This bracket on a machining centre's column holds the fixed pivots of two links that swing a tool magazine, in coolant and chips; 500 a year. From the rear lower column bolt, as (forward, outboard, up) in mm, it meets six M12 bolts at 0, 100 and 200 forward, 0 and 319 up; 42 mm taper-bearing cups at (467, 35), shouldered 86 and 248 up; 25 mm flanged pins at (237, 290), seated 24 and 270 up round a link end from 50 to 244; a cylinder's 40 mm clevis with 16 mm pin at (63, 204, 167), loaded with 2.2 kN; an M8x1 sensor at (364, 279, 260); and a stop pad's 12 mm shank at (439, 253, 253), facing forward and 22° inboard. It also takes an air valve on two M4 screws at (147, 199, 273) and (189, 199, 273); a bleed valve's M8 stud at (33, 55, 167), facing rearward; three M5 cable clips; two of the changer's three M12 lifting eyes at (229, 92, 273) and (229, 148, 273); and from below, at (257, 162, 21) and (83, 116, 21), two M8 screws for a strap that locks the rear link for lifting. The swung weight of 1.8 kN hangs up to 899 forward.

The weight hangs 799 mm ahead of the middle of the bolts. That makes 1.8 kN × 0.799 m = 1.44 kN m, or about 1.6 kN of sliding force on the worst M12, which friction under a tightened bolt holds.

I choose a grey iron sand casting with machined seats. Welded, this shape would need a jig and many fitted ribs. The 20 mm plate touches the column on two pads, 95 mm high, at the rows of bolts. Between them it is relieved by 2 mm, so a slightly crowned column can't rock it.

Two 26 mm shelves end in the rear pivot's lugs. Two beams, 68 mm wide and hollow from below to save iron, reach the front pivot. Its upper lug bears the weight, so it rises toward its beam in a 25° haunch. The upper beam runs on as a horn for stop pad and sensor. A rib milled to 39.6 mm enters the cylinder's clevis.

CAD program (FreeCAD, mm):

```python
"""Column bracket. x runs rearward, y outboard from the column's face and z up; the rear lower column bolt is at (-43, 0, 173)."""

import FreeCAD as App
import Part
from FreeCAD import Vector
from math import asin, atan2, cos, degrees, dist, radians, sin, tan


def polar(radius, angle, centre=(0, 0)):
    return (centre[0] + radius * cos(radians(angle)), centre[1] + radius * sin(radians(angle)))


def along(origin, angle, u, v):
    """The point u along a direction and v to its left."""
    return polar(v, angle + 90, polar(u, angle, origin))


def heading(a, b):
    return degrees(atan2(b[1] - a[1], b[0] - a[0]))


def circle_of(radius, count, start=0, centre=(0, 0)):
    return [polar(radius, start + k * 360 / count, centre) for k in range(count)]


DRAFT, STOCK = 1, 3  # degrees from the parting; what is machined off
CAST_EDGE, CAST_ROOT, BEAM_ROOT, CAST_BLEND = 3, 5, 8, 12  # radii of the casting's edges, and of the roots of blocks, of beams and shelves, and of the cylinder's rib
CAST_CORNER, POCKET_CORNER = 6, 10  # radii in a casting's plan and in its cored pockets
LEAD_IN = 1  # chamfer at the mouth of a bore
LINK_LENGTH = 340
LINK_ANGLE = 182  # the links' direction with the drum at the spindle
SWING = 70  # from the spindle to home
FRONT_PIVOT = (-510, 35)
REAR_PIVOT = (-280, 290)
REAR_KNUCKLE = polar(LINK_LENGTH, LINK_ANGLE, REAR_PIVOT)
LINK_HEIGHT = 252
FRONT_LINK_Z = 214
REAR_LINK_Z = 194
LINK_BACK = -5
OUTER_LUG, INNER_LUG, LUG_GAP, LUG_R = 26, 30, 3, 32
INNER_LUG_Z = OUTER_LUG + LUG_GAP
STOP_U, STOP_Z, STOP_REACH = 192, 212, 108  # the stop pads' seats lie STOP_REACH inside the pivot line
STRIKE_SHANK = (12, 18)
LINK_LOCK_AT = (205, 15)  # u, v of the thread under the rear link that takes the transit strap
CAP_PCD = 40
CAP_SEAT_D = 56
CAP_HOLES = circle_of(CAP_PCD / 2, 3, 180)  # one screw stands straight forward of the pin
PIN_SHANK_D = 25
PIVOT_BEARING = (20, 42, 15)  # bore, outside, width
PIVOT_BEARING_Z = INNER_LUG_Z + 1  # under the outer lug's face
COVER_BORE = 36
SEAT_GRIP = 0.03  # an outer ring's seat is so much under size
PLATE_LENGTH, PLATE_HEIGHT, PLATE = 450, 355, 20
PLATE_Z = 155
PAD_LENGTH, PAD_HEIGHT, PAD_RELIEF = 378, 95, 2
BOLT_D, BOLT_X, BOLT_PITCH, BOLT_EDGE = 13.5, -43, 100, 18  # 6 x M12 into the column
BOLT_SEAT_D, BOLT_SEAT_Y = 26, 17  # spot faces
PLATE_TAPS = [-204, -348]  # x of two M12 jacking holes at half height
SHELF_LUG_R = 38
SHELF_HOLES = [(-272, 92), (-272, 148)]  # M12, for two of the three lifting eyes
STRAP_PITCH = 180
STRAP_TAP = 19
STRAP_LOCKED, STRAP_STOWED = 130, -15  # its directions
STRAP_PIVOT = polar(-STRAP_PITCH, STRAP_LOCKED, along(REAR_KNUCKLE, LINK_ANGLE - 180, *LINK_LOCK_AT))
STRAP_SCREWS = [STRAP_PIVOT, polar(STRAP_PITCH, STRAP_STOWED, STRAP_PIVOT)]
SHELF = [(-108, 185), (-143, 240)]  # its rear edge
SHELF_BAY = [(-306, 182), (-366, 146)]  # its front edge, clear of the rear link
BEAM_X, BEAM_TOP, FRONT_LUG_Y = (-422, -354), 480, (3, 86)
HORN = [(-422, 101), (-456, 172), (-475, 195), (-473, 232), (-449, 262), (-437, 261), (-354, 140)]
HAUNCH_TOE, HAUNCH_SLOPE, HAUNCH_BLEND = -474, 25, 30  # x, degrees and radius, on the upper front lug
BEAM_FOOT, BEAM_WALL, BEAM_ROOF = 398, 16, 22
HORN_HOLLOW = [(-398, 38), (-370, 38), (-370, 135), (-436, 230), (-455, 200), (-442, 180), (-398, 97)]  # cored from below
LOWER_BEAM_Y, LOWER_BEAM_Z = 170, (184, 283)
POST_X, POST_Y = (-413, -399), 62  # the wall between the two beams
HOME_BLOCK = [(21, STOCK), (-18, STOCK), (-30, -16), (-8, -38), (14, -22)]  # u, v from the home stop
ANVIL_Z = (408, 444)  # the block that carries the stop pad
SWING_SENSOR_U = 127
SWING_SENSOR_Z = 433
SWING_SENSOR_GAP = 1.1  # at the stop; it switches at 1.5, with the pocket 1 from the spindle's axis
SWING_SENSOR = along(REAR_PIVOT, LINK_ANGLE, SWING_SENSOR_U, SWING_SENSOR_GAP - LINK_BACK)
SENSOR_EAR, SENSOR_SEAT_Y, SENSOR_SEAT_D = ((-436, -394), (238, 252), (418, 448)), 250, 22  # cast on the horn's flank
CLEVIS_GAP = 40
ANCHOR_PIN_D = 16
ANCHOR = (-106, 204)
CYLINDER_Z = FRONT_LINK_Z + LINK_HEIGHT / 2
VALVE_AT = (-211, 188)
VALVE_SCREWS = [(-21, 11), (21, 11)]
TO_Y = App.Rotation(Vector(1, 0, 0), -90)
TO_MINUS_Y = App.Rotation(Vector(1, 0, 0), 90)
BRACKET_CLIPS = {
    "coils": App.Placement(Vector(-130, 64, REAR_LINK_Z + LINK_HEIGHT), App.Rotation(Vector(0, 0, 1), 145)),
    "horn": App.Placement(Vector(-425, 195, BEAM_TOP), App.Rotation(Vector(0, 0, 1), -135)),
    "plate": App.Placement(Vector(-428, PAD_RELIEF, 205), TO_MINUS_Y * App.Rotation(Vector(0, 0, 1), -80)),
}
AXIS = [(0, 0)]
LEVEL = App.Placement()
FRONT = App.Placement(Vector(0, 0, 0), TO_MINUS_Y)  # sketch x, z; its offsets run along -y
SIDE = App.Placement(Vector(0, 0, 0), App.Rotation(Vector(1, 1, 1), 120))  # sketch y, z; its offsets run along +x


# A plan is a closed outline that runs anticlockwise. It lists each edge's start, and the centre and sweep of an arc.


def bend(before, point, after, radius):
    """A corner of a plan, rounded if it has a radius."""
    if not radius:
        return [(point, None, 0)]
    way = heading(before, point)
    turn = (heading(point, after) - way + 180) % 360 - 180
    reach = radius * tan(radians(abs(turn) / 2))
    centre = polar(radius / cos(radians(turn / 2)), way + turn / 2 + (90 if turn > 0 else -90), point)
    return [(polar(reach, way + 180, point), centre, turn), (polar(reach, way + turn, point), None, 0)]


def outline(points, corner=0):
    plan = []
    for before, point, after in zip(points[-1:] + points[:-1], points, points[1:] + points[:1]):
        plan += bend(before, point, after, corner)
    return plan


def tangent(point, centre, radius, side):
    """Where a line from the point touches the circle: side 1 passes it on the left."""
    turn = degrees(asin(radius / dist(point, centre)))
    return polar(radius, heading(point, centre) + side * (turn + 90), centre)


def lug(centre, radius, points, corner=0):
    """An outline that runs from the last point round the circle to the first; the points run anticlockwise."""
    start, end = tangent(points[-1], centre, radius, -1), tangent(points[0], centre, radius, 1)
    sweep = (heading(centre, end) - heading(centre, start)) % 360
    plan = [(end, None, 0)]
    for before, point, after in zip([end, *points], points, [*points[1:], start]):
        plan += bend(before, point, after, corner)
    return plan + [(start, centre, sweep)]


def rectangle(x, y, corner=0):
    return outline([(x[0], y[0]), (x[1], y[0]), (x[1], y[1]), (x[0], y[1])], corner)


def inset(plan, depth):
    """The plan with all its edges moved inward."""
    ways = [heading(edge[0], following[0]) + 90 for edge, following in zip(plan, plan[1:] + plan[:1])]
    moved = []
    for k, (start, centre, sweep) in enumerate(plan):
        before = ways[k] if plan[k - 1][1] else ways[k - 1]
        half = 0 if centre else ((ways[k] - before + 180) % 360 - 180) / 2
        moved.append((polar(depth / cos(radians(half)), before + half, start), centre, sweep))
    return moved


def wire(plan, z):
    edges = []
    for (start, centre, sweep), following in zip(plan, plan[1:] + plan[:1]):
        a, b = Vector(*start, z), Vector(*following[0], z)
        if centre:
            middle = polar(dist(centre, start), heading(centre, start) + sweep / 2, centre)
            edges.append(Part.Arc(a, Vector(*middle, z), b).toShape())
        else:
            edges.append(Part.makeLine(a, b))
    return Part.Wire(edges)


def slab(plan, low, high, plane=LEVEL):
    return Part.Face(wire(plan, low)).extrude(Vector(0, 0, high - low)).transformed(plane.toMatrix())


def creases(shape):
    """Each sharp edge, with its middle and the normals of its two faces."""
    found = []
    for edge in shape.Edges:
        faces = shape.ancestorsOfType(edge, Part.Face)
        if len(faces) != 2:
            continue
        middle = edge.valueAt(edge.getParameterByLength(edge.Length / 2))
        a, b = [face.normalAt(*face.Surface.parameter(middle)).normalize() for face in faces]
        if a.getAngle(b) > radians(5):
            found.append((edge, middle, a, b))
    return found


def roots(shape):
    """The sharp inside corners."""
    return [edge for edge, middle, a, b in creases(shape) if shape.isInside(middle + (a - b).normalize() * 0.2, 1e-6, True)]


def softened(shape, radius):
    """The shape with all its sharp edges rounded."""
    return shape.makeFillet(radius, [crease[0] for crease in creases(shape)])


def drawn(plan, wide, end, edge=0, floor=0, angle=DRAFT):
    """A cast shape, widest at one level and drafted toward its end. edge rounds all its edges, floor only those at its end."""
    narrow = inset(plan, abs(end - wide) * tan(radians(angle)))
    faces = [Part.Face(wire(plan, wide)), Part.Face(wire(narrow, end))]
    for k, (start, centre, sweep) in enumerate(plan):
        a, b = Vector(*start, wide), Vector(*narrow[k][0], end)
        if centre:
            faces.append(Part.makeLine(a, b).revolve(Vector(*centre, 0), Vector(0, 0, 1 if sweep > 0 else -1), abs(sweep)))
        else:
            following = (k + 1) % len(plan)
            c, d = Vector(*narrow[following][0], end), Vector(*plan[following][0], wide)
            faces.append(Part.Face(Part.makePolygon([a, b, c, d, a])))
    shell = Part.Shell(faces)
    if shell.Volume < 0:  # its faces look inward
        shell.reverse()
    body = Part.Solid(shell)
    if floor:
        body = body.makeFillet(floor, [e for e in body.Edges if abs(e.CenterOfMass.z - end) < 0.01])
    if edge:
        body = softened(body, edge)
    return body


def block(x, y, z):
    return Part.makeBox(x[1] - x[0], y[1] - y[0], z[1] - z[0], Vector(x[0], y[0], z[0]))


def holes(places, d, low, high, plane=LEVEL):
    return [Part.makeCylinder(d / 2, high - low, Vector(*place, low)).transformed(plane.toMatrix()) for place in places]


def bores(places, d, mouth, floor, plane=LEVEL):
    """Holes with a lead-in at their mouths."""
    inward = Vector(0, 0, 1 if floor > mouth else -1)
    return holes(places, d, *sorted((mouth, floor)), plane) + [
        Part.makeCone(d / 2 + LEAD_IN, d / 2, LEAD_IN, Vector(*place, mouth), inward).transformed(plane.toMatrix())
        for place in places
    ]


def outer_lugs(z):
    return [(z, z + OUTER_LUG), (z + LINK_HEIGHT - OUTER_LUG, z + LINK_HEIGHT)]


def inner_lugs(z):
    return [(z + INNER_LUG_Z, z + INNER_LUG_Z + INNER_LUG), (z + LINK_HEIGHT - INNER_LUG_Z - INNER_LUG, z + LINK_HEIGHT - INNER_LUG_Z)]


PIN_TAP, CLIP_TAP = 16, 14  # depths of the M5 holes
CUP_SEAT_D, CUP_FLOOR = PIVOT_BEARING[1] - SEAT_GRIP, PIVOT_BEARING_Z + PIVOT_BEARING[2]


def pin_seats(centre, z):
    """Spot faces, H7 bores and cap screw threads in a pair of outer lugs."""
    cutters = []
    for face, way in ((z, 1), (z + LINK_HEIGHT, -1)):
        seat = face + way * STOCK
        cutters += holes([centre], CAP_SEAT_D, *sorted((face - way * STOCK, seat)))
        cutters += bores([centre], PIN_SHANK_D, seat, face + way * (OUTER_LUG + 1))
        cutters += holes([(centre[0] + x, centre[1] + y) for x, y in CAP_HOLES], 5, *sorted((seat, seat + way * PIN_TAP)))
    return cutters


def bearing_seats(centre, z):
    """Shouldered seats for a pair of taper roller bearings, in the inner lugs."""
    cutters = []
    for face, way in ((z, 1), (z + LINK_HEIGHT, -1)):
        mouth = face + way * INNER_LUG_Z
        cutters += holes([centre], COVER_BORE, *sorted((mouth, mouth + way * (INNER_LUG + 1))))
        cutters += bores([centre], CUP_SEAT_D, mouth, face + way * CUP_FLOOR)
    return cutters


STRIKE_HOLE = (STRIKE_SHANK[0] - 0.02, STRIKE_SHANK[1] + 2)  # reamed for a press fit
SHELF_TOP = REAR_LINK_Z + LINK_HEIGHT
VALVE_HOLES = [(VALVE_AT[0] + x, VALVE_AT[1] + y) for x, y in VALVE_SCREWS]
BLEED_AT = (55, CYLINDER_Z)  # y, z on the rear face of the cylinder's anchor rib
RIB_X, RIB_NECK, RIB_ROOT_X = -76, (-111, 168), -170
ANCHOR_EYE, ANCHOR_EYE_R, EYE_CUTTER = CLEVIS_GAP - 0.4, 16, 10  # ISO eye 63
EYE_FACED = (ANCHOR[1] - 28, ANCHOR[1] + 20)  # y
BLEED_SEAT_D, BLEED_TAP, VALVE_TAP = 24, 18, 18
BRACKET_PARTING = 300
JACK_HOLES = [(x, PLATE_Z + PLATE_HEIGHT / 2) for x in PLATE_TAPS]
HOME_ANGLE = LINK_ANGLE - SWING
HOME_STOP = along(FRONT_PIVOT, HOME_ANGLE, STOP_U, -STOP_REACH)
HOME_SEAT = App.Placement(Vector(*HOME_STOP, FRONT_LINK_Z + STOP_Z), App.Rotation(Vector(0, 0, 1), HOME_ANGLE) * TO_Y)
HOME_FACING = [along(HOME_STOP, HOME_ANGLE, u, v) for u, v in ((-21, 0), (30, 0), (30, 30), (-21, 30))]
FACING_Z = (ANVIL_Z[0] - 2 * CAST_ROOT, ANVIL_Z[1] + 2 * CAST_ROOT)
EYE_SIDES = [sorted((CYLINDER_Z + way * ANCHOR_EYE / 2, CYLINDER_Z + way * (ANCHOR_EYE / 2 + 2 * EYE_CUTTER))) for way in (1, -1)]
COLUMN_BOLTS = [(BOLT_X - k * BOLT_PITCH, PLATE_Z + z) for k in range(3) for z in (BOLT_EDGE, PLATE_HEIGHT - BOLT_EDGE)]


def front_lugs():
    """The upper one bears the weight of arm and drum, and rises in a haunch toward its beam."""
    lower, (foot, face) = inner_lugs(FRONT_LINK_Z)
    tip, root = FRONT_PIVOT[0] - 2 * LUG_R, BEAM_X[0] + BEAM_ROOT
    plan, crest = lug(FRONT_PIVOT, LUG_R, [(root, y) for y in FRONT_LUG_Y]), face + (root - HAUNCH_TOE) * tan(radians(HAUNCH_SLOPE))
    above = [
        ((tip, face), None, 0),
        *bend((tip, face), (HAUNCH_TOE, face), (root, crest), HAUNCH_BLEND),
        ((root, crest), None, 0),
        ((tip, crest), None, 0),
    ]
    upper = drawn(plan, foot, crest).cut(slab(above, -2 * FRONT_LUG_Y[1], PLATE, FRONT))
    return [drawn(plan, *lower, edge=CAST_EDGE), softened(upper, CAST_EDGE)]


def bracket_casting():
    """Parted just under the cylinder's rib; one core forms all that lies between the shelves."""
    (shelf_foot, lower_shelf), (upper_shelf, _) = outer_lugs(REAR_LINK_Z)
    root = PLATE / 2  # beams, ribs and shelves begin inside the plate
    lean = (PLATE_Z + PLATE_HEIGHT - BRACKET_PARTING) * tan(radians(DRAFT))
    section = rectangle((-PLATE_LENGTH - lean / 2, lean / 2), (-STOCK - lean, PLATE + lean), CAST_EDGE + lean)
    casting = drawn(section, BRACKET_PARTING, PLATE_Z, floor=2)
    casting = casting.fuse(drawn(section, BRACKET_PARTING, PLATE_Z + PLATE_HEIGHT, floor=2)).removeSplitter()
    # The rib that anchors the cylinder; at 7 bar it stays under 25 N/mm2
    rib = lug(ANCHOR, ANCHOR_EYE_R, [RIB_NECK, (RIB_ROOT_X, root), (RIB_X + STOCK, root), (RIB_X + STOCK, RIB_NECK[1])], CAST_BLEND)
    rib = drawn(rib, CYLINDER_Z - ANCHOR_EYE / 2 - STOCK, CYLINDER_Z + ANCHOR_EYE / 2 + STOCK, edge=CAST_EDGE)
    casting = casting.fuse(rib).removeSplitter()
    casting = casting.makeFillet(CAST_BLEND, roots(casting))
    # Two beams carry the front pivot; the upper one runs on as the horn
    horn = drawn(outline([(BEAM_X[1], root), *HORN[::-1], (BEAM_X[0], root)], CAST_CORNER), BEAM_FOOT, BEAM_TOP, edge=CAST_EDGE)
    lower_beam = drawn(rectangle(BEAM_X, (root, LOWER_BEAM_Y), CAST_CORNER), *LOWER_BEAM_Z[::-1], edge=CAST_EDGE)
    casting = casting.fuse([horn, lower_beam]).removeSplitter()
    casting = casting.makeFillet(BEAM_ROOT, roots(casting))
    # Two shelves end in the rear pivot's lugs
    shelf = lug(REAR_PIVOT, SHELF_LUG_R, [*SHELF_BAY, (SHELF_BAY[1][0], root), (SHELF[0][0], root), *SHELF], CAST_CORNER)
    shelves = [drawn(shelf, lower_shelf, shelf_foot, edge=CAST_EDGE), drawn(shelf, upper_shelf, SHELF_TOP, edge=CAST_EDGE)]
    casting = casting.fuse(shelves).removeSplitter()
    casting = casting.makeFillet(BEAM_ROOT, roots(casting))
    casting = casting.fuse(front_lugs()).removeSplitter()
    # Wall between the beams, and the home stop's block and the sensor's ear on the horn
    post = slab(rectangle(POST_X, (root, POST_Y), CAST_CORNER), LOWER_BEAM_Z[1] - root, BEAM_FOOT + root)
    anvil = drawn(outline([along(HOME_STOP, HOME_ANGLE, *corner) for corner in HOME_BLOCK], CAST_ROOT), *ANVIL_Z, edge=CAST_EDGE)
    casting = casting.fuse([post, anvil]).removeSplitter()
    casting = casting.makeFillet(CAST_ROOT, roots(casting))
    casting = casting.fuse(drawn(rectangle(*SENSOR_EAR[:2], CAST_ROOT), *SENSOR_EAR[2], edge=CAST_EDGE)).removeSplitter()
    casting = casting.makeFillet(CAST_EDGE, roots(casting))
    # Both beams are hollow from below
    hollow = {"floor": CAST_ROOT, "angle": 2 * DRAFT}
    casting = casting.cut(drawn(outline(HORN_HOLLOW, POCKET_CORNER), BEAM_FOOT - BEAM_ROOT, BEAM_TOP - BEAM_ROOF, **hollow))
    plan = rectangle((BEAM_X[0] + BEAM_WALL, BEAM_X[1] - BEAM_WALL), (PLATE + BEAM_WALL, LOWER_BEAM_Y - BEAM_WALL), POCKET_CORNER)
    return casting.cut(drawn(plan, LOWER_BEAM_Z[0], LOWER_BEAM_Z[1] - BEAM_ROOF, **hollow))


left, right, foot, top = -PLATE_LENGTH - 2 * STOCK, 2 * STOCK, PLATE_Z - 1, PLATE_Z + PLATE_HEIGHT + 1
bracket = bracket_casting()

# The column's side of the plate, relieved between its two pads
facing = block((left, right), (-PLATE, 0), (foot, top)).fuse([
    block((left, -PAD_LENGTH), (0, PAD_RELIEF), (foot, top)),
    block((left, right), (0, PAD_RELIEF), (PLATE_Z + PAD_HEIGHT, PLATE_Z + PLATE_HEIGHT - PAD_HEIGHT)),
]).removeSplitter()
bracket = bracket.cut(facing)
bracket = bracket.cut(bores(COLUMN_BOLTS, BOLT_D, 0, -PLATE, FRONT))
bracket = bracket.cut(holes(COLUMN_BOLTS, BOLT_SEAT_D, -2 * PLATE, -BOLT_SEAT_Y, FRONT))
bracket = bracket.cut(holes(JACK_HOLES, 12, -PLATE - 2 * STOCK, 0, FRONT))
bracket = bracket.cut(bearing_seats(FRONT_PIVOT, FRONT_LINK_Z))
bracket = bracket.cut(pin_seats(REAR_PIVOT, REAR_LINK_Z))

# Seats of the home stop's pad and of the swing sensor, and the cylinder's eye with its set screw
bracket = bracket.cut(slab(outline(HOME_FACING), *FACING_Z))
bracket = bracket.cut(holes(AXIS, STRIKE_HOLE[0], -STRIKE_HOLE[1], 0, HOME_SEAT))
bracket = bracket.cut(holes([(SWING_SENSOR[0], SWING_SENSOR_Z)], SENSOR_SEAT_D, -SWING_SENSOR[1], -SENSOR_SEAT_Y, FRONT))
bracket = bracket.cut(holes([(SWING_SENSOR[0], SWING_SENSOR_Z)], 8, -SENSOR_SEAT_Y, 1 - SENSOR_EAR[1][0], FRONT))
for z in EYE_SIDES:
    bracket = bracket.cut(slab(rectangle(EYE_FACED, z, EYE_CUTTER / 2), ANCHOR[0] - ANCHOR_EYE_R - 1, RIB_X + 2 * STOCK, SIDE))
bracket = bracket.cut(holes([ANCHOR], ANCHOR_PIN_D, CYLINDER_Z - ANCHOR_EYE, CYLINDER_Z + ANCHOR_EYE))
bracket = bracket.cut(holes([(ANCHOR[1], CYLINDER_Z)], 6, ANCHOR[0], RIB_X + STOCK, SIDE))
bracket = bracket.cut(holes([BLEED_AT], BLEED_SEAT_D, RIB_X, RIB_X + STOCK, SIDE))
bracket = bracket.cut(holes([BLEED_AT], 8, RIB_X - BLEED_TAP, RIB_X, SIDE))
bracket = bracket.cut(holes(SHELF_HOLES, 12, SHELF_TOP - OUTER_LUG, SHELF_TOP))
bracket = bracket.cut(holes(VALVE_HOLES, 4, SHELF_TOP - VALVE_TAP, SHELF_TOP))
bracket = bracket.cut(holes(STRAP_SCREWS, 8, REAR_LINK_Z, REAR_LINK_Z + STRAP_TAP))
for place in BRACKET_CLIPS.values():
    bracket = bracket.cut(holes(AXIS, 5, -CLIP_TAP, 0, place))

result = bracket
Part.show(result)
```
